We need the bolt that fixes a pulley bearing to the aluminium post of a tensioner arm, 150,000 a year.

Datum is the face under the head, positive outward. Beneath it lie a 1 mm steel washer with a 15.3 mm bore, which the bolt must centre, and the bearing's inner ring, 12 mm wide and 17 mm bore. The post enters the ring from behind; its top is at −5.5. It has an M10 × 1.5 thread down to −23.5, open below. The washer is flat to radius 11. A dust cap's inside is at +3.7.

The bolt is tightened once, to 35 Nm with thread locker, and must hold the ring against a 550 N belt load with vibration. The area is damp and salty.

The cap leaves 3.7 mm for the head, so it is low, 3 mm, and wide, 22 mm, to cover the washer's flat. A normal socket would not fit in that height. I sink a 6.1 mm hexagon 5 mm deep, so it continues into a 15 mm collar below the head, where there is plenty of metal round it. The same collar centres the washer.

The wide head rubs at a mean radius of about 9.3 mm, against 6.5 mm for a normal M10 head, which lifts the usual torque factor of 0.2 to about 0.24. At 35 Nm the bolt so pulls with about 35/(0.24 × 0.010) = 14.6 kN. Aluminium threads want length for that: the shank ends at −23, which gives about 17 mm of engagement, and stays just inside the tapped length. The thread starts at −5.25, above the post's top, so it never runs out before the ring is clamped.

It is cold headed in 23MnB4 with a rolled thread, hardened to class 10.9 and zinc coated.

CAD program (CadQuery, mm):

```python
"""Pulley bolt."""

import math

import cadquery as cq

THREAD_D = 10
BOLT_L = 23
BOLT_HEAD_D, BOLT_HEAD_H, COLLAR_D, COLLAR_H = 22, 3, 15, 3
SOCKET_AF, SOCKET_DEPTH = 6.1, 5  # for a 6 mm hexagon key and 35 Nm

shank_r = THREAD_D / 2
bolt = (
    cq.Workplane("XZ")
    .polyline([
        (0, -BOLT_L), (shank_r, -BOLT_L), (shank_r, -COLLAR_H), (COLLAR_D / 2, 1 - COLLAR_H), (COLLAR_D / 2, 0),
        (BOLT_HEAD_D / 2, 0), (BOLT_HEAD_D / 2, BOLT_HEAD_H), (0, BOLT_HEAD_H),
    ])
    .close()
    .revolve(360, (0, 0), (0, 1))
    .faces(">Z").edges().fillet(1.5)
)
socket = (
    cq.Workplane("XY", origin=(0, 0, BOLT_HEAD_H))
    .polygon(6, SOCKET_AF / math.cos(math.pi / 6))
    .extrude(-SOCKET_DEPTH)
)

result = bolt.cut(socket)
```
